A robot arm's hollow link has a servo inside, and this cover closes the link and carries the joint's second bearing. Datum: the joint's axis, X along the link, z = 0 at the link's middle.

- Opening: R24 about the axis at the rear. The sides narrow from y = ±23.8 at x = 3 to ±19.4 at x = 36. A straight end lies at x = 43, with R2 corners.
- The link's outer face is at z = 23.5. The neighbouring fork begins at z = 24.5.
- Posts for 2.2 mm tapping screws end at z = 20.5, at (−6, −20), (6, 20), (39, −16) and (39, 16).
- Servo case: x = −10 to 30, y = ±10, bottom at z = 17. Its lead, 4.4 wide, leaves the end at x = −10, at z = 12.5.
- A shoulder screw with an M4 thread 5 mm long enters on the axis and bears up to 30 N sideways. It must line up with the servo's shaft.
- The motor gives off up to 3 W for hours.
- 200 a year, without moulds.

Lining up the screw with the shaft decides this part. The opening is a poor guide, since a print needs 0.3 mm of gap all round to drop in. I locate the cover on the servo instead. A socket with 2 mm walls reaches 4.5 mm over the case with 0.1 mm of play. It wraps one end and touches the other with a short tab, and a notch lets the lead out.

The plate is 3 mm thick and lies flush with the link. That is too thin for the M4 thread, so a conical boss deepens it to 6 mm for a heat-set insert in a 5 mm hole. The boss ends 0.5 mm above the case.

Three slots of 16 x 2.5 mm over the motor let its heat out. The warmth is also why the filament is PETG. Screw heads sit in recesses 1.5 mm deep, which keeps them clear of the fork. It prints outer face down, with supports under the recesses.

The model, in FreeCAD:

```python
"""Upper arm cover."""

import math
import FreeCAD as App
import Part
from FreeCAD import Vector

CASE_L, CASE_W, CASE_MID = 40, 20, 10
CASE_BELOW = 26.5
GROMMET = (1.5, 4.4, 3.5)
HORN_FACE = 18
LEAD_IN = 0.5
CORE = 23.5
WALL = 3
ROOM = CORE - WALL
HORN_Z = 27.5  # from the link's middle down to the face of the servo's horn, on the side away from this cover
EARS_Z = HORN_FACE - HORN_Z
INSERT_D, INSERT_H = 5, 6  # heat-set insert M4
COVER_PLAY = 0.3
COVER_SEAT = 1.5
COVER_HOLE = 2.6
COVER_RECESS = 4.6
TAIL_PLAY, TAIL_WALL, TAIL_GRIP, TAIL_SIDE, TAIL_END = 0.1, 2, 4.5, 8, 8  # each cover's socket on its servo's case
COVER_VENT, COVER_VENTS = (16, 2.5), [(x, 0) for x in (17, 22, 27)]  # over the motors of shoulder and elbow
FOOT_NOSE = 27
WAIST = (36, 22.4)
CHEEK_START = 67
CHEEK_R = 21
UPPER_COVER_END = 43
UPPER_POSTS = [(-6, -20), (6, 20), (39, -16), (39, 16)]


def polar(r, angle):
    return Vector(r * math.cos(math.radians(angle)), r * math.sin(math.radians(angle)), 0)


def case_outline(play, z):
    x, y = CASE_L / 2 + play, CASE_W / 2 + play
    corners = [(-x, -y), (x, -y), (x, y), (-x, y), (-x, -y)]
    return Part.makePolygon([Vector(CASE_MID + cx, cy, z) for cx, cy in corners])


def servo_pocket(depth, play):
    """Room for a servo's case from z = 0 down, with a lead-in."""
    room = Part.Face(case_outline(play, -depth)).extrude(Vector(0, 0, depth))
    flare = LEAD_IN * math.tan(math.radians(30))
    lead_in = Part.makeLoft([case_outline(play, -LEAD_IN), case_outline(play + flare, 0)], True, True)
    return room, lead_in


def tail_socket():
    """The rim under a cover that fits over the servo's case: it puts the idler on the servo's axis and takes its side load."""
    mouth, more = EARS_Z + CASE_BELOW - TAIL_GRIP, TAIL_PLAY + TAIL_WALL
    start = CASE_MID - CASE_L / 2 - more
    height = ROOM - mouth
    width = CASE_W + 2 * more
    socket = Part.makeBox(TAIL_SIDE - start, width, height, Vector(start, -width / 2, mouth))
    socket = socket.fuse(Part.makeBox(CASE_L + 2 * more, TAIL_END, height, Vector(start, -TAIL_END / 2, mouth)))
    socket = socket.removeSplitter()
    for tool in servo_pocket(height, TAIL_PLAY):
        tool.rotate(Vector(0, 0, 0), Vector(1, 0, 0), 180)
        tool.translate(Vector(0, 0, mouth))
        socket = socket.cut(tool)
    notch = GROMMET[1] + 1.2
    return socket.cut(Part.makeBox(2 * more, notch, TAIL_GRIP, Vector(start - more, -notch / 2, mouth)))


def upper_profile(inset=0):
    nose = FOOT_NOSE - inset
    top, bottom = polar(nose, 82), polar(nose, -82)
    end_x, end_y = CHEEK_START + 8, CHEEK_R - 0.3 - inset
    waist = WAIST[1] - inset
    return Part.Wire([
        Part.Arc(top, Vector(-nose, 0, 0), bottom).toShape(),
        Part.Arc(bottom, Vector(WAIST[0], -waist, 0), Vector(end_x, -end_y, 0)).toShape(),
        Part.LineSegment(Vector(end_x, -end_y, 0), Vector(end_x, end_y, 0)).toShape(),
        Part.Arc(Vector(end_x, end_y, 0), Vector(WAIST[0], waist, 0), top).toShape(),
    ])


def vent_slot(length, width):
    """A slot along y, as deep as the cover's wall."""
    r = width / 2
    y = length / 2 - r
    wire = Part.Wire([
        Part.Arc(Vector(r, y, 0), Vector(0, y + r, 0), Vector(-r, y, 0)).toShape(),
        Part.LineSegment(Vector(-r, y, 0), Vector(-r, -y, 0)).toShape(),
        Part.Arc(Vector(-r, -y, 0), Vector(0, -y - r, 0), Vector(r, -y, 0)).toShape(),
        Part.LineSegment(Vector(r, -y, 0), Vector(r, y, 0)).toShape(),
    ])
    return Part.Face(wire).extrude(Vector(0, 0, WALL))


def head_recess():
    """Room for a screw's head, open towards +x."""
    r = COVER_RECESS / 2
    corners = [Vector(0, -r, 0), Vector(2 * r, -r, 0), Vector(2 * r, r, 0), Vector(0, r, 0)]
    edges = [Part.Arc(corners[3], Vector(-r, 0, 0), corners[0]).toShape()]
    edges += [Part.LineSegment(a, b).toShape() for a, b in zip(corners, corners[1:])]
    return Part.Face(Part.Wire(edges)).extrude(Vector(0, 0, WALL - COVER_SEAT))


outline = upper_profile(WALL + COVER_PLAY)
end = UPPER_COVER_END - COVER_PLAY

plate = Part.Face(outline).extrude(Vector(0, 0, WALL))
plate.translate(Vector(0, 0, ROOM))
plate = plate.cut(Part.makeBox(200, 200, 200, Vector(end, -100, -100)))
corners = [e for e in plate.Edges if abs(e.CenterOfMass.x - end) < 1e-3 and abs(e.Length - WALL) < 1e-3]
plate = plate.makeFillet(2, corners)

boss_h = INSERT_H - WALL
boss = Part.makeCone(7.5, 9, boss_h, Vector(0, 0, ROOM - boss_h))
cover = plate.multiFuse([boss, tail_socket()]).removeSplitter()

cuts = [Part.makeCylinder(INSERT_D / 2, 2 * CORE)]
for x, y in COVER_VENTS:
    cuts.append(vent_slot(*COVER_VENT).translated(Vector(x, y, ROOM)))
for x, y in UPPER_POSTS:
    cuts.append(Part.makeCylinder(COVER_HOLE / 2, 2 * CORE, Vector(x, y, 0)))
for tool in cuts:
    cover = cover.cut(tool)

# The heads lie in recesses, which run out where the rim is near
for x, y in UPPER_POSTS:
    rim = outline.distToShape(Part.Vertex(x, y, 0))[1][0][0]
    recess = head_recess()
    recess.Placement = App.Placement(
        Vector(x, y, CORE + COVER_SEAT - WALL),
        App.Rotation(Vector(0, 0, 1), math.degrees(math.atan2(rim.y - y, rim.x - x))),
    )
    cover = cover.cut(recess)

result = cover.removeSplitter()
Part.show(result)
```
